A robot thumb needs a short bone between its swing joint and its knuckle, 22 mm apart along z; 200 a year. The swing axis is y. The knuckle's axis lies square to z and is turned -38° from x. At the swing joint the bone straddles a tongue 12 mm wide, of 7.5 mm radius, on two short 3 mm pins, and moves from -45° to 31°. Beyond the tongue's faces it must stay within 10 mm of the swing axis on the lower side. Two cords that drive the swing over a pulley of 6 mm cord radius are tied to it. At the knuckle it holds lugs 9 mm wide, of 6.2 mm radius, on a 2 mm pin. A heel at their back reaches 9.4 mm from the axis; it must meet this part 7.6 mm below the axis, which stops the knuckle 3° past straight. Four tubes of 1.6 mm come up through the tongue and must end in this part, aimed at a pulley of 5.7 mm and an idler of 2.6 mm cord radius on the knuckle's axis. A 1 mm sensor lead passes too. The thumb presses with 8 N, 74 mm from the swing axis; a servo can pull a cord with 195 N.

The two forks stand at an odd angle to each other, so a round body suits both. I turn it from 7075 bar, 20 mm across, with a ball-shaped lower end. Outside the tongue that ball is no more than 7.9 mm from the swing axis, so it stays clear at every angle.

A fork 12.3 mm wide is milled from below and one of 9.3 mm from above, turned by the 38°. The web between them is where the tubes end, and its upper face, 7.6 mm below the knuckle's axis, stops the heel. A pocket from below thins it to 3 mm, and each tube has a stepped seat, slanted in the plane of its groove and on the tangent to it. The cord therefore leaves straight for its pulley, and the swing can't change its length. A 2.5 mm hole in the web passes the sensor lead.

Cross holes of 1.5 mm, 5.3 mm either side of the middle, take pins for the swing's cords. Pin holes and tube seats are drilled in a jig, because the pins set both axes and the seats must aim at the pulleys.

CAD program (OpenSCAD, mm):

```openscad
// Thumb metacarpal. Four tubes end in the web between its two forks, so the swing moves none of their cords.

$fn = 96;
eps = 0.01;

CORD_HOLE = 1.0;
TUBE_SEAT = 1.65;
SEAT_DEPTH = 2.5;
BOND = 0.02;
SEAT_FLOOR = 3;
SEAT_OUT = 0.5;
META_SLANTS = [[18, 18], [2, 12]];
LUG_X = 4.5;
PLAY = 0.15;
ANCHOR_D = 1.5;
PULLEY_W = 1.85;
PULLEY_FACE = 1.87;
PULLEY_AT = 0.65;
JOINT_PULLEY_R = 5.7;
JOINT_IDLER_R = 2.6;
LANE = PULLEY_FACE - PULLEY_AT;
IDLER_LANE = PULLEY_W / 2 - PULLEY_FACE;
MF62_BORE = 2;
MF83_BORE = 3;
THUMB_TWIST = -38;
THUMB_CHEEK = [3, 6];
META_L = 22;
META_R = 10;
META_EAR = 8.8;
META_ROUND = 4;
META_THROAT = 7.6;
META_FLOOR = 8.5;
META_POCKET = [14, -5.2, 3.6];
META_POCKET_ROUND = 2.1;
META_ANCHOR = [5.3, 9.9];
META_LEAD = [-0.2, -5.3, 2.5];

gap = LUG_X + PLAY;
fork = THUMB_CHEEK[1] + PLAY;

function polar(r, angle) = [r * cos(angle), r * sin(angle)];

// A box between two values on each axis.
module slab(xs, ys, zs) {
    translate([xs[0], ys[0], zs[0]])
        cube([xs[1] - xs[0], ys[1] - ys[0], zs[1] - zs[0]]);
}

// A counterbore that stops a tube's wires; its liner runs on through the hole beyond and is flared there, so the cord touches no metal.
module tube_seat(depth, seat = SEAT_DEPTH) {
    cylinder(d = TUBE_SEAT, h = seat);
    cylinder(d = CORD_HOLE, h = depth);
}

// The four tube seats under a joint, whose axis is x: a pair for its pulley, and a pair for its idler.
// Each lies in the plane of its groove and on the tangent to it. The first of a pair runs up the pad side.
module aimed_seats(slants, floor_z, depth) {
    below = floor_z + SEAT_FLOOR + SEAT_OUT;
    lanes = [LANE, IDLER_LANE];
    radii = [JOINT_PULLEY_R, JOINT_IDLER_R];
    for (i = [0, 1], j = [0, 1]) {
        s = 1 - 2 * j;
        slant = slants[i][j];
        translate([lanes[i], s * (below * sin(slant) - radii[i]) / cos(slant), -below])
            rotate([s * slant, 0, 0])
                tube_seat(depth);
    }
}

// The knuckle's axis is turned to face the fingers.
module meta_end() {
    translate([0, 0, META_L])
        rotate([0, 0, THUMB_TWIST])
            children();
}

module body() {
    top = META_L + META_EAR;
    rotate_extrude()
        polygon(concat(
            [for (i = [0 : 24]) i == 0 ? [0, -META_R] : polar(META_R, -90 + i * 90 / 24)],
            [for (i = [0 : 24]) [META_R - META_ROUND, top - META_ROUND] + polar(META_ROUND, i * 90 / 24)],
            [[0, top]]
        ));
}

// Everything above the knuckle's axis that lies outside the round of the ears.
module ear_cut() {
    rotate([90, 0, 90])
        linear_extrude(2 * META_R + 2, center = true)
            difference() {
                translate([-META_R - 1, 0])
                    square([2 * META_R + 2, META_R]);
                circle(META_EAR);
            }
}

module pocket() {
    width = META_POCKET[2] - META_POCKET[1];
    translate([-META_POCKET[0] / 2, META_POCKET[1], META_FLOOR - eps])
        linear_extrude(META_L - META_THROAT - SEAT_FLOOR - META_FLOOR + eps)
            offset(r = META_POCKET_ROUND)
                offset(delta = -META_POCKET_ROUND)
                    square([META_POCKET[0], width]);
}

// A hole along y, right through the part.
module cross_hole(x, z, d) {
    translate([x, 0, z])
        rotate([90, 0, 0])
            cylinder(d = d, h = 2 * META_R + 2, center = true);
}

difference() {
    body();
    slab([-META_R - 1, META_R + 1], [-fork, fork], [-META_R - 1, META_FLOOR]);
    meta_end() {
        ear_cut();
        slab([-gap, gap], [-META_R - 1, META_R + 1], [-META_THROAT, META_R]);
    }
    pocket();
    meta_end() {
        aimed_seats(META_SLANTS, META_THROAT, SEAT_FLOOR + 1.5);
        translate([META_LEAD[0], META_LEAD[1], -META_THROAT - SEAT_FLOOR - eps])
            cylinder(d = META_LEAD[2], h = SEAT_FLOOR + 2 * eps);
    }
    cross_hole(0, 0, MF83_BORE + BOND);
    for (s = [1, -1])
        cross_hole(s * META_ANCHOR[0], META_ANCHOR[1], ANCHOR_D);
    meta_end()
        rotate([0, 90, 0])
            cylinder(d = MF62_BORE + BOND, h = 2 * META_R + 2, center = true);
}
```
